An upright joins a knee hinge to an adjustable thigh shell on a child's walking brace. Each brace needs four, 120 a year, and one design must fit all four places.

Measure from the closed end of the hinge's channel, along the upright.

- The channel is 18.3 mm wide and 4.76 mm deep and ends at 25 mm. M4 screws enter at 7 and 19 mm. The upright must lie flush.
- The shell's socket, 18.4 × 5.16 mm, runs from 31 to 116 mm. It leans 4 degrees away from the thigh, about a point at 28 mm.
- One M4 screw through the shell sets the length. The shell has holes at 105 mm and every 9 mm below, down to 51. From the shortest setting the shell must move out by 54 mm and still hold 30 mm of upright.
- Bending in the walking plane: 11 N m, which one upright may have to take alone.
- Sweat and damp wiping.

The channel fixes the section at 18 × 4.76 mm, which is 3/16 inch plate. In 6061-T6, 11 N m on the 253 mm³ left at a 4.5 mm hole is 43 MPa, against a yield of about 240. Sideways the bar is much weaker and yields near 12 N m.

It is laser-cut, cranked on the brake, then drilled and tapped in a jig. The 4 degree crank sits at 28 mm, in the 6 mm between hinge and shell, so both ends stay straight where they are held. Its radius is 15 mm.

The bar is 115 mm long. That puts 84 mm in the socket at the shortest setting and 30 mm after the full 54 mm. The length screw's thread is at 105 mm, near the tip, so it can reach every hole in the shell. Six clear holes follow at 9 mm pitch. The outline is symmetrical, so turning the bar round suits it to the other side of a leg.

CAD program (FreeCAD, mm):

```python
"""Thigh bar."""

import math
import FreeCAD as App
import Part
from FreeCAD import Vector

KNEE_Z = 350
M4 = 4
M4_CLEAR = 4.5
CHANNEL_FROM, KNUCKLE_SCREWS = 21, (28, 40)  # from the pivot
BAR_W = 18
BAR_T = 4.76
BAR_CORNERS = 2, 4  # in the knuckle, and at the free end
FLARE, CRANK_Z, CRANK_R = 4, 399, 15  # above the knuckles the thigh bars lean apart, as the thigh widens
THIGH_PITCH, THIGH_HOLES, THIGH_SET, THIGH_BAR_END = 9, 7, 476, 486


def perforate(y, depth, d, places):
    """Holes along y, from that face toward +y."""
    return [Part.makeCylinder(d / 2, depth, Vector(x, y, z), Vector(0, 1, 0)) for x, z in places]


KNUCKLE_ROW = [z - CHANNEL_FROM for z in KNUCKLE_SCREWS]
THIGH_BAR_Z = KNEE_Z + CHANNEL_FROM
THIGH_BAR_L = THIGH_BAR_END - THIGH_BAR_Z
CRANK_AT = CRANK_Z - THIGH_BAR_Z
THIGH_BAR_ROW = [THIGH_SET - THIGH_BAR_Z - k * THIGH_PITCH for k in range(THIGH_HOLES)]
CRANK = App.Placement(Vector(0, 0, 0), App.Rotation(Vector(1, 0, 0), FLARE), Vector(0, 0, CRANK_AT))


def bar_holes(row):
    return perforate(-1, BAR_T + 2, M4, [(0, row[0])]) + perforate(-1, BAR_T + 2, M4_CLEAR, [(0, z) for z in row[1:]])


half = math.radians(FLARE / 2)
setback = CRANK_R * math.tan(half)  # from the crank's corner to the ends of its bend


def bar_side(y):
    """The bar's long face at y, seen from the side: its foot, the bend's start, middle and end, and its tip."""
    x, r = -BAR_W / 2, CRANK_R + y
    start = CRANK_AT - setback
    return (
        Vector(x, y, 0),
        Vector(x, y, start),
        Vector(x, r * math.cos(half) - CRANK_R, start + r * math.sin(half)),
        CRANK.multVec(Vector(x, y, CRANK_AT + setback)),
        CRANK.multVec(Vector(x, y, THIGH_BAR_L)),
    )


a, b = bar_side(0), bar_side(BAR_T)
profile = Part.Wire([edge.toShape() for edge in (
    Part.LineSegment(a[0], a[1]),
    Part.Arc(a[1], a[2], a[3]),
    Part.LineSegment(a[3], a[4]),
    Part.LineSegment(a[4], b[4]),
    Part.LineSegment(b[4], b[3]),
    Part.Arc(b[3], b[2], b[1]),
    Part.LineSegment(b[1], b[0]),
    Part.LineSegment(b[0], a[0]),
)])
part = Part.Face(profile).extrude(Vector(BAR_W, 0, 0))

for top, r in zip((False, True), BAR_CORNERS):
    corners = [e for e in part.Edges if abs(e.Length - BAR_T) < 0.01 and (e.CenterOfMass.z > CRANK_AT) == top]
    part = part.makeFillet(r, corners)

part = part.cut(perforate(0, BAR_T, M4_CLEAR, [(0, z) for z in KNUCKLE_ROW]))
part = part.cut([hole.transformed(CRANK.toMatrix()) for hole in bar_holes(THIGH_BAR_ROW)])

result = part
Part.show(result)
```
